An AT5 belt, 20 mm wide, brings the swing drive to the side of a robot's wrist from a flanged 48-tooth pulley 250 mm away, and this pulley must pass it on at the same speed. It turns on a fixed nose that carries two sealed ball bearings, 40 x 62 x 12 mm, side by side from 0.3 mm above the nose's shoulder; from that shoulder the belt's middle is at 20.8 mm, and the end of an 18-tooth, module 1 splined shaft, which takes the torque, at 31.8 mm. That shaft must carry no belt pull; a 30 mm washer, screwed to its end, keeps the pulley on. Peak torque is 25 N m, both ways, at up to 2,000 rpm, in a dry chamber about 130 mm across. Each robot has one, so 900 a year.

Equal speed means 48 teeth, which makes the pulley 75.2 mm across. That is wide enough to hold the 62 mm bearings inside, so it becomes a cup over the nose, and the belt pulls almost straight above the bearings.

The belt's middle lies 2.5 mm outside the middle of the outer bearing. That bearing therefore takes about 1.2 times the pull, which is 25 / 0.0382 = 654 N at peak plus twice the tension of the slack strand.

It is turned from C45 bar, and the teeth are hobbed over the full 31 mm. About 5.4 mm of steel is left between tooth root and bearing seat. The seat is 24 mm deep and slightly tight on the outer rings. A 56 mm recess behind it keeps the web off the inner rings.

The web is 6 mm thick and broached to the shaft's spline. The spline has play, so it passes on torque and leaves the pull to the bearings.

CAD program (FreeCAD, mm):

```python
"""A5 input pulley. Z is its axis: the nose's shoulder lies at Z = 113.2, and the shaft's end at Z = 145."""

import math
import FreeCAD as App
import Part
from FreeCAD import Vector

LEAD_IN = 0.5
BEARING_GRIP = 0.012
SPLINE_PLAY = 0.11  # between the flanks on the pitch circle: a sliding fit
every = lambda n, start=0: tuple(start + 360 * k / n for k in range(n))
BELT_PITCH = 5
BELT_LAND = 0.6
BELT_TOOTH = (3.5, 2.5, 1.2)
LARGE_TEETH = 48
PULLEY_W = 22
A6_SPLINE = 18
BELT_FLOOR = 112
BELT_Z = 123
B6908 = (40, 62, 12)


def polar(radius, angle):
    return radius * math.cos(math.radians(angle)), radius * math.sin(math.radians(angle))


def pad(corners, z0, z1):
    """Extrudes an outline from z0 to z1."""
    points = [Vector(x, y, z0) for x, y in corners]
    return Part.Face(Part.makePolygon(points + points[:1])).extrude(Vector(0, 0, z1 - z0))


def spin(corners):
    """Revolves a half section of (radius, height) about Z."""
    points = [Vector(r, 0, z) for r, z in corners]
    return Part.Face(Part.makePolygon(points + points[:1])).revolve(Vector(0, 0, 0), Vector(0, 0, 1), 360)


def half_tooth(teeth, module, radius, backlash):
    """Half the angle that an involute tooth takes at a radius, when it is thinned by the backlash."""
    involute = lambda a: math.tan(a) - a
    base = module * teeth / 2 * math.cos(math.radians(20))
    return (math.pi / 2 - backlash / module) / teeth + involute(math.radians(20)) - involute(math.acos(min(base / radius, 1)))


def toothed(teeth, module, radii, backlash, first=0):
    """The outline of a wheel with its first tooth so far from +X, its flanks through the radii from root to tip."""
    flank = [(r, math.degrees(half_tooth(teeth, module, r, backlash))) for r in radii]
    return [polar(r, middle + a) for middle in every(teeth, first) for r, a in [(r, -a) for r, a in flank] + flank[::-1]]


def spline_bore(teeth):
    return toothed(teeth, 1, [teeth / 2 + h for h in (-0.9, -0.4, 0.3, 1.15)], -SPLINE_PLAY)


PULLEY_MODULE, PULLEY_THINNING = 1.5, 1.75
pitch_r = lambda teeth: teeth * BELT_PITCH / math.tau
pulley_d = lambda teeth: 2 * (pitch_r(teeth) - BELT_LAND)
pulley_shift = lambda teeth: (pulley_d(teeth) / 2 - BELT_TOOTH[2]) / PULLEY_MODULE - teeth / 2 + 1.25
bore_d = lambda teeth: teeth - 1.8  # a splined bore before it is broached
STUB_END = BELT_Z + PULLEY_W
CUP_Z = BELT_FLOOR + 1.5
CUP_WEB = 6
CUP_FLOOR, CUP_TOP = CUP_Z + 2 * B6908[2], STUB_END - 0.5


def pulley_teeth(teeth):
    radii = [pulley_d(teeth) / 2 - depth for depth in (BELT_TOOTH[2], BELT_TOOTH[2] / 2, -0.1)]
    return toothed(teeth, PULLEY_MODULE, radii, PULLEY_THINNING - 2 * pulley_shift(teeth) * PULLEY_MODULE * math.tan(math.radians(20)), 180 / teeth)


teeth = LARGE_TEETH
c = LEAD_IN
web_z = CUP_TOP - CUP_WEB
outer_r = pulley_d(teeth) / 2
seat_r = (B6908[1] - BEARING_GRIP) / 2
relief_r = 56 / 2
bore_r = bore_d(A6_SPLINE) / 2

# The turned blank, with its ends chamfered
blank = spin([
    (0, CUP_Z),
    (outer_r - c, CUP_Z),
    (outer_r, CUP_Z + c),
    (outer_r, CUP_TOP - c),
    (outer_r - c, CUP_TOP),
    (0, CUP_TOP),
])

# The bearing seat, the relief behind it and the bore, with their lead-ins
bore = spin([
    (0, CUP_Z),
    (seat_r + c, CUP_Z),
    (seat_r, CUP_Z + c),
    (seat_r, CUP_FLOOR),
    (relief_r + c, CUP_FLOOR),
    (relief_r, CUP_FLOOR + c),
    (relief_r, web_z),
    (bore_r + c, web_z),
    (bore_r, web_z + c),
    (bore_r, CUP_TOP - c),
    (bore_r + c, CUP_TOP),
    (0, CUP_TOP),
])

pulley = blank.cut(bore)
pulley = pulley.common(pad(pulley_teeth(teeth), CUP_Z, CUP_TOP))
pulley = pulley.cut(pad(spline_bore(A6_SPLINE), web_z, CUP_TOP))

result = pulley
Part.show(result)
```
